Two screws in a hair straightener's tail cover lie in open wells. Please close them, so that the heads are hidden and insulated from the user's hand, yet a repairer can reach them.

Each well is round, 4.6 mm across at the bottom, under the screw's head, about 4.65 mm at the top of the head and about 4.75 mm at the surface. Measured up from the screw's flat head, the cover's curved surface is 2.7 mm high over the well's centre, 3.8 mm high 3 mm toward the tool's middle, and 0.7 mm high 3 mm toward its outside. The direction of this slope is turned 8° from straight across, one way on the left and the other way on the right.

The plug should lie flush, stay in without glue, and be one design for both sides. The cover is black. Needed: 200,000 a year.

A soft plug can hold itself by friction and still be picked out with a point. I use black silicone, 60 Shore A, compression moulded.

It is 5 mm across, so the well squeezes it by 0.25 to 0.35 mm. A 0.4 mm chamfer round the foot brings that down to 4.2 mm and lets it start by hand. The flat foot rests on the screw's head, which sets the depth.

The bung is moulded lower than the cover's surface. Silicone keeps its volume, so a bung squeezed from 5 to about 4.7 mm across grows longer by (5 / 4.7)² = 1.13. Moulded to the given heights of 3.8, 2.7 and 0.7 mm, its middle would stand up to 2.7 × 0.13 = 0.35 mm proud. So its three heights are 3.4, 2.4 and 0.6 mm, which the squeeze brings up to about the given ones.

The top is a plain arc through these three lower heights, extruded straight across. That makes the bung symmetrical about its middle plane, so the same piece fits left and right when turned 8° one way or the other. There is no key to set the angle; the assembler lines up the slope with the cover by eye.

CAD program (CadQuery, mm):

```python
"""Screw bung. A soft bung, pressed down onto a tail screw's head; its top is drawn below the tail cover's surface, and comes up flush as the well squeezes it."""

import cadquery as cq

ROOF = 20
HEAD_ROOM = 4.6
BUNG_D = HEAD_ROOM + 0.4
BUNG_LEAD = 0.4
BUNG_TOP = [(-3, 3.4), (0, 2.4), (3, 0.6)]  # the squeeze lengthens these by 1.13, to the tail cover's shoulder above the screw's head


bung = (
    cq.Workplane("YZ")
    .moveTo(*BUNG_TOP[0])
    .threePointArc(*BUNG_TOP[1:])
    .lineTo(BUNG_TOP[-1][0], 0)
    .lineTo(BUNG_TOP[0][0], 0)
    .close()
    .extrude(BUNG_D, both=True)
    .intersect(cq.Workplane("XY").circle(BUNG_D / 2).extrude(ROOF))
    .faces("<Z")
    .edges()
    .chamfer(BUNG_LEAD)
)

result = bung
```
